In a solar toy car, a square rubber band, 1.2 mm thick, drives the rear axle from a small pulley on which the band's middle runs at 5.0 mm diameter, in a groove 1.9 mm wide at the bottom. The driven pulley sits on the axle, a plain 2 mm steel rod 18 mm above the floor, and the reduction must be at least 3.4. It passes 1.4 N mm, while the band pulls with 0.3 N. The axle can drift 0.5 mm to either side, and the band must stay on. A child pushes the pulley down the upright rod until it meets a gauge, and may need to shift it later by hand. We need 30,000 a year.

The reduction sets the groove. A root of 18 mm puts the band's middle at 19.2 mm, and 19.2 / 5.0 = 3.84. The rim is 21 mm, so the groove is 1.5 mm deep and holds the whole band, and the floor is still 7.5 mm away. The groove is 1.9 mm wide at the bottom and 2.4 mm at the mouth, which leaves the band 0.35 mm to either side at the bottom. The small pulley's groove leaves as much, and the 0.7 mm together take up the axle's 0.5 mm of drift.

A plain tight bore would be too stiff for a child to push along the rod. The bore is 2.1 mm with three ribs, 0.25 mm wide and 3.8 mm long, that reach in to 1.9 mm. They should take about 35 N to push. The hub is 8 mm long, to keep the pulley square on the rod.

It is moulded in acetal, which is stiff and springy at the ribs. Two slides form the groove. The back is cored out, leaving a 1.3 mm web.

CAD program (FreeCAD, mm):

```python
"""Axle pulley. The groove lies on z = 0; the hub stands out of the flat face, and the back is cored out. The axle enters at the back."""

import math

import FreeCAD as App
import Part
from FreeCAD import Vector

GUIDE_BORE, BORE_LEAD_IN, BORE_RAMP = 2.1, 0.3, 0.4  # the way in, before the ribs grip
GROOVE_FLOOR, GROOVE_MOUTH, GROOVE_R = 1.9, 2.4, 0.3  # this floor and the small pulley's, which is as wide, take up the axle's end float
LARGE_D, LARGE_ROOT, LARGE_W = 21, 18, 4
LARGE_WALL, LARGE_HUB_D, LARGE_HUB_L = 1.3, 4.6, 8
CRUSH_BORE, CRUSH_RIBS, CRUSH_W, CRUSH_L = 1.9, 3, 0.25, 3.8


def profile(*corners):
    """Face on the XZ plane. Each corner is (x, z), or (x, z, radius) where it is rounded."""
    points = [Vector(c[0], 0, c[1]) for c in corners]
    arcs, ends = [], []
    for i, corner in enumerate(corners):
        p = points[i]
        if len(corner) == 2:
            arcs.append(None)
            ends.append((p, p))
            continue
        r = corner[2]
        back = (points[i - 1] - p).normalize()
        ahead = (points[(i + 1) % len(points)] - p).normalize()
        half = back.getAngle(ahead) / 2
        inward = (back + ahead).normalize()
        start, end = p + back * (r / math.tan(half)), p + ahead * (r / math.tan(half))
        middle = p + inward * (r / math.sin(half) - r)
        arcs.append(Part.Arc(start, middle, end).toShape())
        ends.append((start, end))
    edges = []
    for i, arc in enumerate(arcs):
        if arc:
            edges.append(arc)
        edges.append(Part.LineSegment(ends[i][1], ends[(i + 1) % len(ends)][0]).toShape())
    return Part.Face(Part.Wire(edges))


def groove(outside_d, root_d):
    """Corners of a pulley's groove, about z = 0."""
    return [(outside_d / 2, -GROOVE_MOUTH / 2), (root_d / 2, -GROOVE_FLOOR / 2, GROOVE_R),
            (root_d / 2, GROOVE_FLOOR / 2, GROOVE_R), (outside_d / 2, GROOVE_MOUTH / 2)]


def ribbed_bore(depth):
    """The room for a 2 mm shaft, from its mouth on z = 0: lead-in, guide bore, and crush ribs along the last part."""
    wall, crest, start = GUIDE_BORE / 2, CRUSH_BORE / 2, depth - CRUSH_L
    root = 2 * wall - crest
    rib = profile((crest, depth), (crest, start), (root, start - BORE_RAMP), (root, depth)).extrude(Vector(0, CRUSH_W, 0))
    rib.translate(Vector(0, -CRUSH_W / 2, 0))
    bore = profile((0, 0), (wall + BORE_LEAD_IN, 0), (wall, BORE_LEAD_IN), (wall, depth), (0, depth))
    bore = bore.revolve(Vector(0, 0, 0), Vector(0, 0, 1), 360)
    for i in range(CRUSH_RIBS):
        bore = bore.cut(rib.rotated(Vector(0, 0, 0), Vector(0, 0, 1), i * 360 / CRUSH_RIBS))
    return bore


face, floor = LARGE_W / 2, LARGE_W / 2 - LARGE_WALL
hub, hub_end, rim_in = LARGE_HUB_D / 2, LARGE_HUB_L - face, LARGE_ROOT / 2 - LARGE_WALL
root_r = LARGE_WALL / 2
section = profile((0, hub_end), (0, -face), (hub - 0.1, -face), (hub, floor, root_r), (rim_in - 0.1, floor, root_r),
                  (rim_in, -face), (LARGE_D / 2, -face), *groove(LARGE_D, LARGE_ROOT), (LARGE_D / 2, face),
                  (hub, face, root_r), (hub - 0.1, hub_end))
pulley = section.revolve(Vector(0, 0, 0), Vector(0, 0, 1), 360)
pulley = pulley.cut(ribbed_bore(LARGE_HUB_L).translated(Vector(0, 0, -face)))

result = pulley
Part.show(result)
```
